What the hand holds on a folding crank: a handle that spins freely while the crank goes round. It raises a laser on a tripod.

Take the outer face of the crank arm as zero. A fixed steel axle, 4 mm in diameter, stands out from a round boss 12 mm across. Its formed head is 7 mm in diameter and 2.4 mm high, with its underside 10 mm from the arm's face. That head is the only thing that can keep the handle on, and fingers shouldn't touch it.

Thumb and two fingers turn it with about 15 N, and 50 N at worst. Hands may be wet or gloved. The handle must not bind after a damp winter. Quantity: 30,000 a year.

The handle is 23 mm long, enough for thumb and two fingers, and 13.5 mm in diameter. Fourteen shallow flutes help wet hands. A flange 19.6 mm across keeps the fingers off the arm.

The axle's head sits 10 mm up, well inside that length, so the handle is bored in two steps. A 4.2 to 4.4 mm bore runs on the axle for 9.7 mm, which leaves 0.3 mm of end play. Above it an 8 mm bore swallows the head, whose top ends more than 10 mm below the handle's rim. The step between the two bores keeps the handle on.

At 50 N the bore bears with 50 / (4 × 9.7) = 1.3 MPa on average. But the hand pushes about 13 mm from the arm, beyond the bore, which is 0.2 to 0.4 mm wider than the axle. So the handle tips and bears only at the bore's two ends, hardest at the step: 50 × 13 / 9.7 = 67 N. The step's edge is pressed far harder than the average at first, and beds in. Once it bears over 1 mm of length, it takes 67 / (4 × 1) = about 17 MPa, or 5 MPa at the usual 15 N. Glass-filled nylon stands several times that, even damp, and the handle turns slowly, so it runs on the steel without a bush. At least 1.7 mm of wall stays under the flutes. Bores and flutes all run lengthwise, so they mould with draft and no side cores.

The model, in OpenSCAD:

```openscad
// Grip.

$fn = 96;

ARM_W = 7.5;
GRIP_D = 13.5;
GRIP_L = 23;
GRIP_RIBS = 14;
AXLE_D = 4;
AXLE_L = 15;
AXLE_SINK = 2.5;

eps = 0.01;

// A body of revolution from [radius, height] corners.
module turned(points) {
    rotate_extrude() polygon(points);
}

floor = AXLE_L + AXLE_SINK - ARM_W - 0.3;

module body() {
    turned([
        [0, 0], [9.2, 0], [9.8, 0.8], [9.7, 2],
        [GRIP_D / 2 + 0.8, 2.6], [GRIP_D / 2 + 0.2, 3.5],
        [GRIP_D / 2, GRIP_L - 0.5], [GRIP_D / 2 - 0.5, GRIP_L], [0, GRIP_L]
    ]);
}

module groove() {
    cylinder(r1 = 0.7, r2 = 0.9, h = GRIP_L - 3.5 + eps);
}

module grooves() {
    for (i = [0 : GRIP_RIBS - 1])
        rotate(i * 360 / GRIP_RIBS)
            translate([GRIP_D / 2 + 0.1, 0, 3.5])
                groove();
}

module bore() {
    turned([
        [0, -eps], [AXLE_D / 2 + 0.2, -eps], [AXLE_D / 2 + 0.1, floor],
        [4, floor], [4.2, GRIP_L + eps], [0, GRIP_L + eps]
    ]);
}

difference() {
    body();
    grooves();
    bore();
}
```
